Hub on which a drone's fan duct tilts about a fixed 12 mm axle. Distances run outward from the hub's inner end, in mm.

- Bearings 12 × 18 × 4 at 1 to 5 and 23 to 27; only their outer rings may touch the hub.
- Control lever: bore 20.3 over the first 5, with two opposite fingers 5.8 wide, 10.25 from the axis, carrying 1.45 N m.
- Plug carrier: the same bore over 22 to 27. Its two arms lie in line with those fingers, and their hooks reach in to 9.55 from the axis at 13 to 14.
- Duct: bore 24.3, slid on from outside. Its key, 5.95 wide, seats underneath, 11 from the axis, with M3 screws at 8 and 18.
- The duct's load acts at 115: 20 N up in flight, 130 N down in a hard landing.
- 40 a year.

Both bearing seats must be true to each other and to the outside, so the sleeve is turned from 6061-T6 and the keyways are milled afterwards. It is 27 mm long and 24 across.

The landing load puts 130 × 112/22 = 660 N on the outer bearing. Over a seat of 18 × 4 mm that is 9 MPa, so aluminium will do. The seats are 18.02 mm for retaining compound. Shoulders of 16.4 mm touch the outer rings only, and the 13.4 mm bore between them clears the axle.

Each end steps down to a 20 mm spigot, for the lever and the carrier. Two side keyways, 6 mm wide, serve both, and a groove at 11 to 14 catches the carrier's hooks. The keyway underneath is shallower, with its floor 11 mm from the axis. This leaves 4.3 mm of metal for the M3 threads that clamp the duct.

The part in FreeCAD (millimetres):

```python
"""Pivot sleeve. It lies along z, with its inner end at z = 75 and its outer end at 102; x points up."""

import math
import FreeCAD as App
import Part
from FreeCAD import Vector

SIDES = (-1, 1)  # left, right
LEAD_IN = 0.3
BEARING_D, BEARING_W, BEARING_X = 18, 4, (76, 98)  # 6701 bearings
SEAT_PLAY = 0.02  # for retaining compound
SLEEVE_X, SLEEVE_END, SLEEVE_D, SLEEVE_BORE, SHOULDER_D = 75, BEARING_X[1] + BEARING_W, 24, 13.4, 16.4
SPIGOT_D, SPIGOT_L, KEYWAY_W, KEYWAY_R = 20, 5, 6, 10.1  # for the lever and the plug carrier
BARB_X = 86
BARB_L = 3
BARB_GROOVE = 18.8
ROOT_KEY_R = 11
DUCT_SCREW_X = (83, 93)


def turned(*points):
    """A solid of revolution about z through points (radius, z)."""
    profile = Part.makePolygon([Vector(0, r, z) for r, z in (*points, points[0])])
    return Part.Face(profile).revolve(Vector(0, 0, 0), Vector(0, 0, 1), 360)


def bush(outside, bore, length):
    return Part.makeCylinder(outside / 2, length).cut(Part.makeCylinder(bore / 2, length))


def sleeve_outside():
    r, spigot = SLEEVE_D / 2, SPIGOT_D / 2
    return [(spigot - LEAD_IN, SLEEVE_END), (spigot, SLEEVE_END - LEAD_IN), (spigot, SLEEVE_END - SPIGOT_L), (r, SLEEVE_END - SPIGOT_L),
            (r, SLEEVE_X + SPIGOT_L), (spigot, SLEEVE_X + SPIGOT_L), (spigot, SLEEVE_X + LEAD_IN), (spigot - LEAD_IN, SLEEVE_X)]


def bearing_seat(mouth, shoulder):
    """From an end of the sleeve inward; the shoulder touches only the outer ring."""
    seat, way = (BEARING_D + SEAT_PLAY) / 2, math.copysign(1, shoulder - mouth)
    return [(seat + LEAD_IN, mouth), (seat, mouth + way * LEAD_IN), (seat, shoulder), (SHOULDER_D / 2, shoulder), (SHOULDER_D / 2, shoulder + way / 2), (SLEEVE_BORE / 2, shoulder + way / 2)]


def sleeve_inside():
    return [*bearing_seat(SLEEVE_END, BEARING_X[1]), *reversed(bearing_seat(SLEEVE_X, BEARING_X[0] + BEARING_W))]


sleeve = turned(*sleeve_outside(), *reversed(sleeve_inside()))
sleeve = sleeve.cut(bush(SLEEVE_D + 1, BARB_GROOVE, BARB_L).translated(Vector(0, 0, BARB_X)))
for s in SIDES:
    y = s * (KEYWAY_R + KEYWAY_W / 2)
    sleeve = sleeve.cut(Part.makeBox(KEYWAY_W, KEYWAY_W, SLEEVE_END - SLEEVE_X, Vector(-KEYWAY_W / 2, y - KEYWAY_W / 2, SLEEVE_X)))
# for the duct's key
sleeve = sleeve.cut(Part.makeBox(KEYWAY_W, KEYWAY_W, SLEEVE_END - SLEEVE_X, Vector(-ROOT_KEY_R - KEYWAY_W, -KEYWAY_W / 2, SLEEVE_X)))
for x in DUCT_SCREW_X:
    sleeve = sleeve.cut(Part.makeCylinder(3 / 2, SLEEVE_D, Vector(0, 0, x), Vector(-1, 0, 0)))

result = sleeve
Part.show(result)
```
